On the rear of a robot's base, six push buttons release the brakes by hand. They stand behind a steel plate and must work through something that keeps out dust and splashed coolant (IP54).

Take the middle of the row as datum. The buttons lie at 22 mm pitch, from −55 to +55 mm. Each is 7 mm in diameter, ends flush with the plate's outer face and stands in a 13 mm hole. Two M4 threads in the plate, at ±72 mm, hold a finger guard that will press on your part and be cut to its outline. The plate is free over 180 × 50 mm, except for eight M3 threads that pass through it at ±22 and ±75 mm, 17 mm above and below the row. Studs fill them from behind, flush with the outer face, and your part must cover them too.

A fingertip has to feel the button and push it in without a tool. Expect 5 to 45 °C at work and −20 °C in store. We need 1,200 a year.

One sheet over all six holes has no joint between buttons. It is silicone, 1 mm thick, because silicone stays soft at −20 °C and a fingertip can stretch it. Each button leaves a ring 3 mm wide between itself and its hole, and there the sheet gives way.

The outline is 160 × 44 mm with 5 mm corners. That leaves 15.5 mm of land above and below the holes for glue and for the guard's pressure. The land also covers the eight M3 threads, and reaches 3.5 mm past the outermost. Two 4.5 mm holes let the guard's M4 screws through, 5.7 mm from the ends.

A flat shape with two holes suits a steel-rule die. Moulded domes would need a tool and would have to line up with every button, while a plain sheet doesn't.

The model, in CadQuery:

```python
"""Button membrane."""

import cadquery as cq

CLEARANCE = {3: 3.4, 4: 4.5, 5: 5.5, 6: 6.6, 8: 9, 10: 11, 12: 13.5, 16: 18.5}
MEMBRANE = 1
CORNER_R = 5
BUTTON_PANEL = (2 * (75 + CORNER_R), 2 * (17 + CORNER_R))
GUARD_SPOTS = [(-72, 0), (72, 0)]

result = (
    cq.Workplane("XY")
    .box(*BUTTON_PANEL, MEMBRANE, centered=(True, True, False))
    .edges("|Z")
    .fillet(CORNER_R)
    .faces(">Z")
    .workplane(origin=(0, 0, MEMBRANE))
    .pushPoints(GUARD_SPOTS)
    .hole(CLEARANCE[4])
)
```
